Please design the bar that joins a breaker pole to the cable bay in a 12 kV ring main unit. Three identical bars lie one behind another at 115 mm pitch, in SF6.

Datum: the line through both end bolts, measured from the left joint face.
- Left, at 0: the lug of the flexible ropes, M10, its face looking right.
- Right, at 301 mm: a post insulator, M10, its face looking left. It carries no current.
- A copper rod with a flat palm lies behind the bar, joined to it by an M10 bolt. Its joint face lies 30 mm in front of the bolt line, at 254 mm on the front and rear phases and at 159 mm on the middle one.

The bar carries 630 A continuously, 20 kA for 3 s and 50 kA peak. Keep at least 40 mm of gas between phases, and no sharp edges. Quantity: 1,800 a year.

One bar has to serve three phases whose rods join at two different places, so it has both holes, at 159 and 254 mm, and one stays unused. That keeps it to a single part at 1,800 a year.

It is 30 × 10 mm copper bar with 3 mm rounded edges, which ease the electric field. Both ends are bent back as feet, with an inside radius of 10 mm. The run between them then faces the rods, and each foot faces its own joint. From a foot's end to the next bar there is 59 mm of gas. The edges of both ends are rounded by 2 mm, and the rims of the holes are broken by 0.5 mm: cut square and left sharp, they would miss the need for no sharp edges. The holes are drilled after bending, so that bending does not shift them, and the joints are silvered.

The narrowest section is at a hole: about 182 mm², or 3.5 A/mm² at 630 A. If 50 kA ran the whole length, two neighbours would push each other with 2×10⁻⁷ × 50,000² × 0.291/0.115 = 1,265 N. With the feet taken as hinges, that gives about 160 MPa at the hole near the middle, to be proved by the short-circuit test.

CAD program (CadQuery, mm):

```python
"""Busbar."""

import cadquery as cq

CLEAR = {3: 3.4, 4: 4.5, 5: 5.5, 6: 6.6, 8: 9, 10: 11, 12: 13.5}
BAY = 325
WALL = 3
WALL_INSET = 6
INNER_X = BAY - WALL_INSET - WALL
RIB_H = 18
BUSHING_X = 161
BUSHING_PITCH = 95
TRIO = (-BUSHING_PITCH, 0, BUSHING_PITCH)
CABLE_XS = [side * BUSHING_X + x for side in (-1, 1) for x in TRIO]
ANGLE_OFFSET = 35  # from the line of the feet's bolts to the middle of the run's thickness
CONTACT_T = 10
CONTACT_END = 2  # rounds the feet's ends; less than the long edges' 3, so that the corners run out smoothly
RIM_BREAK = 0.5
BUS_SECTION = (30, CONTACT_T, 3)
POST_H = 90
BUS_HOLE_XS = CABLE_XS[3:5]
BRAID_T = 8
BEAM_W = 100
POLE_PLATE_T = 10
MAIN = (-161, 1376)


def flat_bar(section, path):
    """Bar of (width, thickness, edge radius), bent the flat way along the path, inside radius one thickness."""
    width, t, edge = section
    r = 1.5 * t
    (x0, y0), (_, y1), (x1, _), (_, y2) = path
    line = (
        cq.Workplane("XY")
        .moveTo(x0, y0)
        .lineTo(x0, y1 + r)
        .tangentArcPoint((r, -r))
        .lineTo(x1 - r, y1)
        .tangentArcPoint((r, r))
        .lineTo(x1, y2)
    )
    return (
        cq.Workplane("XZ", origin=(x0, y0, 0))
        .sketch()
        .rect(t, width)
        .vertices()
        .fillet(edge)
        .finalize()
        .sweep(line)
    )


BUS_XS = (MAIN[0] + BEAM_W / 2 + POLE_PLATE_T + BRAID_T, INNER_X - RIB_H - POST_H)
BUSBAR_PATH = [(x, y) for x, ys in ((BUS_XS[0] + CONTACT_T / 2, (16, -ANGLE_OFFSET)), (BUS_XS[1] - CONTACT_T / 2, (-ANGLE_OFFSET, 16))) for y in ys]


def make_busbar():
    """Stands on edge, with a foot at each end, bent toward +y, the back. Origin: on the line of the feet's bolts, 93 mm to the right of the left joint face."""
    foot_holes = cq.Workplane("YZ").circle(CLEAR[10] / 2).extrude(BAY, both=True)
    bus_holes = (
        cq.Workplane("XZ")
        .pushPoints([(x, 0) for x in BUS_HOLE_XS])
        .circle(CLEAR[10] / 2)
        .extrude(BAY, both=True)
    )
    bar = flat_bar(BUS_SECTION, BUSBAR_PATH).cut(foot_holes).cut(bus_holes)
    bar = bar.faces(">Y").edges().fillet(CONTACT_END)
    rims = [edge for edge in bar.edges("%CIRCLE").vals() if abs(edge.radius() - CLEAR[10] / 2) < 0.01]
    return bar.newObject(rims).chamfer(RIM_BREAK)


result = make_busbar()
```
